Inside a robot's elbow the cable harness arrives through the hollow joint and then fans out to four motors. It must be held just before it fans out, so that the joint's twist never reaches the plugs.

Two M6 threads in a flat cast face, 70 mm apart, are yours. Call the midpoint the datum, with x along the line of the threads and y square to it, in the face. The harness, about 24 mm thick, crosses the part at y 37 and runs along y. It is strapped down there with a cable tie. From y 15 to 63 the cast face is recessed by 8 mm, so the tie can pass underneath.

Allow for a tug of 100 N in any direction, also along the harness. It is dry inside, but not sealed. One per robot, 1,500 a year.

A flat T-shaped tongue is enough: 3 mm mild steel, cut by laser, deburred and zinc-plated. It needs no fold, because the harness lies flat on it.

The foot is a bar of 90 × 20 mm with two 6.6 mm holes, 70 mm apart. From its middle a stem 20 mm wide runs out over the recess, where the tie can wrap round it. At y 50 the stem widens to a head 30 mm across and 8 mm high. Without that head a pull along the harness could draw the tie off the end.

A tug of 100 N away from the face bends the stem most where it leaves the bar, at y 10. The lever is 27 mm and the section modulus 20 × 3² / 6 = 30 mm³, which gives 2,700 / 30 = 90 MPa. Mild steel yields at 235.

The model, in build123d:

```python
"""Cable bracket. The sizes and PLATES also cover other flat pieces of the robot, its tool and its booth, and some comments speak of those; only "cable_bracket" is built here."""

import math
from collections import namedtuple
from build123d import *

CENTRE = [(0, 0)]
LEAD = 0.6  # lead-in chamfer
PITCH = {3: 0.5, 4: 0.7, 5: 0.8, 6: 1, 8: 1.25, 10: 1.5, 12: 1.75, 16: 2, 20: 2.5, 24: 3}
CLEAR = {3: 3.4, 4: 4.5, 5: 5.5, 6: 6.6, 8: 9, 10: 11, 12: 13.5, 16: 18}


def polar(radius, angle, at=(0, 0)):
    return at[0] + radius * math.cos(math.radians(angle)), at[1] + radius * math.sin(math.radians(angle))


def circle_of(count, d, at=(0, 0), first=0):
    return [polar(d / 2, first + 360 * k / count, at) for k in range(count)]


def grid_of(firsts, seconds):
    return [(a, b) for a in firsts for b in seconds]


def oblong(a0, a1, b0, b1, r=0):
    """Corners of a rectangle, each with its radius."""
    return [(a0, b0, r), (a1, b0, r), (a1, b1, r), (a0, b1, r)]


def centred(width, height, r=0):
    return oblong(-width / 2, width / 2, -height / 2, height / 2, r)


TUBE_BEARING = (30, 55, 13)
BOTTOM_D = 400
BOTTOM_THICK = 2
BOTTOM_SCREWS = circle_of(8, 382, first=22.5)
DRAINS, DRAIN_D = [polar(165, a) for a in range(-135, 46, 60)] + CENTRE, 10  # let out what runs down the cable way, clear of the harness coil
BRACKET_SPAN, BRACKET_THICK = 70, 3
BOX_SCREW_SEAT = 290
GUARD_THICK, GUARD_END = 4, 400
GUARD_SCREWS = grid_of((300, 350), (-144, 144))
CABLE_PLATE = [(-70, 324, 10), (58, 324, 8), (56, 468, 8), (-38, 468, 8), (-40, 402, 20), (-78, 366, 12)]
CABLE_PLATE_THICK = 3
CABLE_PLATE_SCREWS = [(-28, 457), (46, 458), (47, 337), (-62, 333)]
BIG_CAP_AT, GLAND_AT = (12, 421), (-31, 360)
GLAND_HOLE = 32
FRAME_BRACKET_Y, FRAME_BRACKET_Z = 104, 314
CLIP_ARM = 27
CLIPS = (36, 122)
HUB_AT, HUB_LEAN, HUB_HEIGHT, HUB_ARM = (6, 322), 25, 15, 22  # the clip that holds the whole harness above the base sleeve
STOP_GUARD_SCREWS = [(-17, -39), (-17, 39)]  # from the pin
FOOT_COVER_D, HEAD_COVER_D, ARM_COVER_THICK = 250, 196, 4
FOOT_COVER_CIRCLE, HEAD_COVER_CIRCLE, CABLE_MOUTH = 232, 178, 70
ADAPTER_DOWEL, *ADAPTER_SCREWS = circle_of(16, 88)
TRUNNION_CIRCLE = 57
TRUNNION_HOLES = circle_of(10, TRUNNION_CIRCLE, first=90)
SHIM = 1  # as drawn; each is picked at assembly to set a preload or a mesh
CARTRIDGE_D = 50
CARTRIDGE_FLANGE = 68
CARTRIDGE_HOLES = circle_of(12, 60)
CARTRIDGE_SCREWS = CARTRIDGE_HOLES[::2]
FLANGE_SCREWS = circle_of(6, 100)
FLANGE_DOWEL = polar(50, 90)
DISC_THICK = 20
BLOCK_THICK = 20
DISC_SCREWS, TAB_SCREWS = (grid_of((s * 142, s * 110), (-16, 16)) for s in (-1, 1))
BOOTH_LENGTH = 1000
BOOTH_DEPTH = 600
BOOTH_HEIGHT = 800
PANEL = 20
BOOTH_ROOF, BOOTH_SILL = 500, 450
SLOT_AT, SLOT_SIZE = (-82, 268), (500, 100)
LEG_D = 76
LEG_CAP = 5
POST = 50
LEGS, POST_SCREW_OFFSET = grid_of((-493, 493), (-295, 295)), 8
POST_SLEEVE, POST_PLATE, POST_SCREW_AT = 20, 8, [(-POST_SCREW_OFFSET, -POST_SCREW_OFFSET)]


def spot(axis, point, height):
    """A point of a sketch that lies across the axis, at that height along it."""
    a, b = point[:2]
    return Vector({"X": (height, a, b), "Y": (a, height, b), "Z": (a, b, height)}[axis[-1]])


def way(side):
    return spot(side, (0, 0), -1 if side[0] == "-" else 1)


def outline(axis, corners, height, inset=0):
    """A closed line through corners (a, b, radius) that run anticlockwise; inset moves all sides in, or each by its own amount."""
    n = len(corners)
    insets = inset if isinstance(inset, (list, tuple)) else [inset] * n
    sides = [(Vector(*corners[(k + 1) % n][:2]) - Vector(*corners[k][:2])).normalized() for k in range(n)]
    bends = []
    for k, (a, b, r) in enumerate(corners):
        u, v = sides[k - 1], sides[k]
        turn = math.atan2(u.cross(v).Z, u.dot(v))
        tip = Vector(a, b) + (v * insets[k - 1] - u * insets[k]) / math.sin(turn)
        r = r and max(r - math.copysign(1, turn) * min(insets[k - 1], insets[k]), min(r, 3))
        leg = r * math.tan(abs(turn) / 2)
        points = [tip - u * leg, tip + (v - u).normalized() * (math.hypot(r, leg) - r), tip + v * leg] if r else [tip]
        bends.append([spot(axis, (p.X, p.Y), height) for p in points])
    edges = []
    for k, bend in enumerate(bends):
        if len(bend) > 1:
            edges.append(Edge.make_three_point_arc(*bend))
        edges.append(Edge.make_line(bend[-1], bends[(k + 1) % n][0]))
    return Wire(edges)


def slab(axis, corners, start, end, inset=0):
    return Solid.extrude(Face(outline(axis, corners, start, inset)), spot(axis, (0, 0), end - start))


def spun(axis, profile, at=(0, 0)):
    """A profile of (radius, height), revolved."""
    section = Face(Wire.make_polygon([spot(axis, polar(r, 37, at), h) for r, h in profile]))
    return Solid.revolve(section, 360, Axis(spot(axis, at, 0), way(axis[-1])))


def rod(axis, at, d, start, end):
    return spun(axis, [(0, start), (d / 2, start), (d / 2, end), (0, end)], at)


Cut = namedtuple("Cut", "kind side points size top bottom pitch spare", defaults=[0, 0])


def bored(side, points, d, top, bottom):
    return Cut("bore", side, points, d, top, bottom)


def seat(side, points, d, top, bottom):
    """An H7 bore with a lead-in."""
    return Cut("seat", side, points, d, top, bottom)


def drilled(side, points, d, top, bottom):
    return Cut("drill", side, points, d, top, bottom)


def reamed(side, points, d, top, bottom, spare=1):
    """spare: how much deeper the drill goes."""
    return Cut("ream", side, points, d, top, bottom, spare=spare)


def tapped(side, points, d, top, bottom, pitch=0):
    return Cut("tap", side, points, d, top, bottom, pitch or PITCH[d])


def swarf(cut):
    """The solids that a machined feature takes away."""
    side, top, bottom, up = cut.side, cut.top, cut.bottom, -1 if cut.side[0] == "-" else 1
    if cut.kind == "face":
        return [slab(side, oblong(*cut.size), bottom, top)]
    if cut.kind == "pocket":
        return [slab(side, cut.points, bottom, top)]
    r = cut.size / 2
    if cut.kind == "groove":
        return [Solid.extrude(Face(outline(side, cut.points, bottom, -r), [outline(side, cut.points, bottom, r)]), way(side) * abs(top - bottom))]
    wall = [(r, top), (r, bottom)]
    if cut.kind == "seat":
        wall = [(r + LEAD, top), (r, top - up * LEAD), (r, bottom)]
    if cut.kind == "tap":
        wall += [(r - cut.pitch / 2, bottom), (r - cut.pitch / 2, bottom - up * 2 * cut.pitch)]
    if cut.spare:
        wall += [(r - 0.1, bottom), (r - 0.1, bottom - up * cut.spare)]
    return [spun(side, [(0, top), *wall, (0, wall[-1][1])], p) for p in cut.points]


def machine(cuts):
    for cut in cuts:
        add(swarf(cut), mode=Mode.SUBTRACT, clean=False)


def bracket_holes(at, across):
    return circle_of(2, BRACKET_SPAN, at, across)


def shifted(points, by):
    return [(a + by[0], b + by[1], *r) for a, b, *r in points]


CLAMP_THICK = 3
TRUNNION_COLLAR = 78
CROWN_BORE = 30
Plate = namedtuple("Plate", "thick edge holes windows cuts bends", defaults=[(), (), (), ()])
NEUTRAL = 0.38  # where a bend keeps its length, in thicknesses from its inside
BRACKET_HALF, CLIP_SCREWS = BRACKET_SPAN / 2 + 10, [(CLIP_ARM, y) for y in CLIPS]
BRACKET_SIDE = [(BRACKET_HALF, -10, 5), (BRACKET_HALF, 10, 5), (10, 10, 5), (10, 50, 2), (15, 50, 2), (15, 58, 3)]
OUTRIGGER = [(BRACKET_HALF, -10, 5), (CLIP_ARM + 11, CLIPS[1] + 12, 6), (-12, CLIPS[1] + 12, 6), (-BRACKET_HALF, 10, 5), (-BRACKET_HALF, -10, 5)]
TONGUE = [(-16, -10, 3), (-16, -70, 3), (21, -70, 1.5), (21, -129, 4), (39, -129, 4), (39, -14, 4), (9, -14, 1.5), (9, -10, 1.5)]  # its wall carries the hub clip
TONGUE_BEND = (HUB_HEIGHT - BRACKET_THICK, -130, -12, 90)
HUB_SCREW = polar(HUB_ARM, 180 - HUB_LEAN, (HUB_AT[0] - FRAME_BRACKET_Y, HUB_AT[1] - FRAME_BRACKET_Z))
HUB_HOLE = (TONGUE_BEND[0] + HUB_SCREW[1] + BRACKET_THICK * (math.pi / 2 * (1 + NEUTRAL) - 2), HUB_SCREW[0])
BOOTH_END, BOOTH_SIDE = BOOTH_LENGTH / 2, BOOTH_DEPTH / 2 + PANEL


def panel_foot(half, leg):
    """The lower edge of a wall, notched over the plates of the legs."""
    side = [(leg - POST / 2 - 1, 0, 0), (leg - POST / 2 - 1, POST_PLATE + 1, 2), (half, POST_PLATE + 1, 0)]
    return [(-x, y, r) for x, y, r in side[::-1]] + side


SIDE_PANEL = [*panel_foot(BOOTH_END, LEGS[-1][0]), (BOOTH_END, BOOTH_SILL, 0), (BOOTH_ROOF - BOOTH_END, BOOTH_HEIGHT, 0), (-BOOTH_END, BOOTH_HEIGHT, 0)]
BACK_PANEL, SILL_PANEL = ([*panel_foot(BOOTH_SIDE, LEGS[-1][1]), (BOOTH_SIDE, top, 0), (-BOOTH_SIDE, top, 0)] for top in (BOOTH_HEIGHT + PANEL, BOOTH_SILL))
POST_SCREWS = [(x - math.copysign(POST_SCREW_OFFSET, x), y - math.copysign(POST_SCREW_OFFSET, y)) for x, y in LEGS]
BLOCK_HALF = [(154, -28, 8), (154, 28, 8), (62, 28, 10), (36, 58, 20), (-36, 58, 20), (-62, 28, 10)]
PLATES = {
    "bottom_plate": Plate(BOTTOM_THICK, BOTTOM_D, [(BOTTOM_SCREWS, CLEAR[6]), (DRAINS, DRAIN_D)]),
    "guard_plate": Plate(GUARD_THICK, [(BOX_SCREW_SEAT + 3, -158, 4), (372, -158, 30), (GUARD_END + 6, 0, 260), (372, 158, 30), (BOX_SCREW_SEAT + 3, 158, 4)], [(GUARD_SCREWS, CLEAR[5])]),
    "cable_plate": Plate(CABLE_PLATE_THICK, CABLE_PLATE, [(CABLE_PLATE_SCREWS, 8), ([BIG_CAP_AT], 44), ([GLAND_AT], GLAND_HOLE)]),
    "cable_bracket": Plate(BRACKET_THICK, BRACKET_SIDE + [(-x, y, r) for x, y, r in BRACKET_SIDE[::-1]], [(bracket_holes((0, 0), 0), CLEAR[6])]),
    "cable_outrigger": Plate(BRACKET_THICK, OUTRIGGER + TONGUE, [(bracket_holes((0, 0), 0) + CLIP_SCREWS + [HUB_HOLE], CLEAR[6])], bends=[TONGUE_BEND]),
    "stop_guard": Plate(2, oblong(-30, 46, -47, 47, 4), [(STOP_GUARD_SCREWS, CLEAR[5])], [[(-21, -35.5, 13), (26, -35.5, 19), (26, 35.5, 19), (-21, 35.5, 13)]], bends=[(-7, -48, 48, 30), (34, -48, 48, 60)]),
    "clamp_ring": Plate(CLAMP_THICK, 103, [(ADAPTER_SCREWS, CLEAR[6]), (CENTRE, TUBE_BEARING[1] - 5)]),  # spreads the screws' load, and holds the drive tube's bearing
    "cartridge_shim": Plate(SHIM, CARTRIDGE_FLANGE, [(CARTRIDGE_SCREWS, CLEAR[4]), (CENTRE, CARTRIDGE_D + 0.5)]),
    "crown_shim": Plate(SHIM, TRUNNION_COLLAR, [(TRUNNION_HOLES, CLEAR[5]), (CENTRE, CROWN_BORE + 2)]),
    "post_plate": Plate(POST_PLATE, centred(POST, POST, 3), [(POST_SCREW_AT, CLEAR[10])]),
    "shoulder_cover": Plate(ARM_COVER_THICK, FOOT_COVER_D, [(circle_of(6, FOOT_COVER_CIRCLE), CLEAR[6]), (CENTRE, CABLE_MOUTH + 10)]),
    "arm_head_cover": Plate(ARM_COVER_THICK, HEAD_COVER_D, [(circle_of(6, HEAD_COVER_CIRCLE), CLEAR[6])]),
    "tool_block": Plate(BLOCK_THICK, BLOCK_HALF + [(-x, -y, r) for x, y, r in BLOCK_HALF], cuts=[
        bored("+Z", FLANGE_SCREWS, 18, BLOCK_THICK, 9), drilled("+Z", FLANGE_SCREWS, CLEAR[10], 9, -1), drilled("+Z", DISC_SCREWS + TAB_SCREWS, CLEAR[8], BLOCK_THICK, -1),
        reamed("+Z", [FLANGE_DOWEL], 8.02, BLOCK_THICK, -0.5), seat("+Z", CENTRE, 25, BLOCK_THICK, -0.5)]),
    "tool_disc": Plate(DISC_THICK, None, cuts=[tapped("-Z", DISC_SCREWS, 8, 0, 12.5)]),
    "tool_tab": Plate(DISC_THICK, None, cuts=[tapped("-Z", TAB_SCREWS, 8, 0, 12.5)]),
    "booth_floor": Plate(PANEL, oblong(-BOOTH_END - PANEL, BOOTH_END + PANEL, -BOOTH_SIDE, BOOTH_SIDE), cuts=[drilled("+Z", POST_SCREWS, POST_SLEEVE + 1, PANEL, -1)]),
    "booth_roof": Plate(PANEL, oblong(-BOOTH_END, BOOTH_ROOF - BOOTH_END, -BOOTH_SIDE, BOOTH_SIDE)),
    "booth_back": Plate(PANEL, BACK_PANEL),
    "booth_sill": Plate(PANEL, SILL_PANEL),
    "booth_far_side": Plate(PANEL, SIDE_PANEL),
    "booth_near_side": Plate(PANEL, SIDE_PANEL, windows=[shifted(centred(*SLOT_SIZE, 49), SLOT_AT)]),
    "leg_cap": Plate(LEG_CAP, LEG_D, [(CENTRE, 8)]),
}
plate = PLATES["cable_bracket"]
face = None

with BuildPart() as part:
    if face:
        extrude(face, plate.thick)
    elif isinstance(plate.edge, list):
        add(slab("Z", plate.edge, 0, plate.thick))
    else:
        add(rod("Z", (0, 0), plate.edge, 0, plate.thick))
    for places, d in plate.holes:
        with Locations(*places):
            Hole(d / 2)
    for window in plate.windows:
        add(slab("Z", window, 0, plate.thick), mode=Mode.SUBTRACT)
    machine(plate.cuts)

result = part.part
```
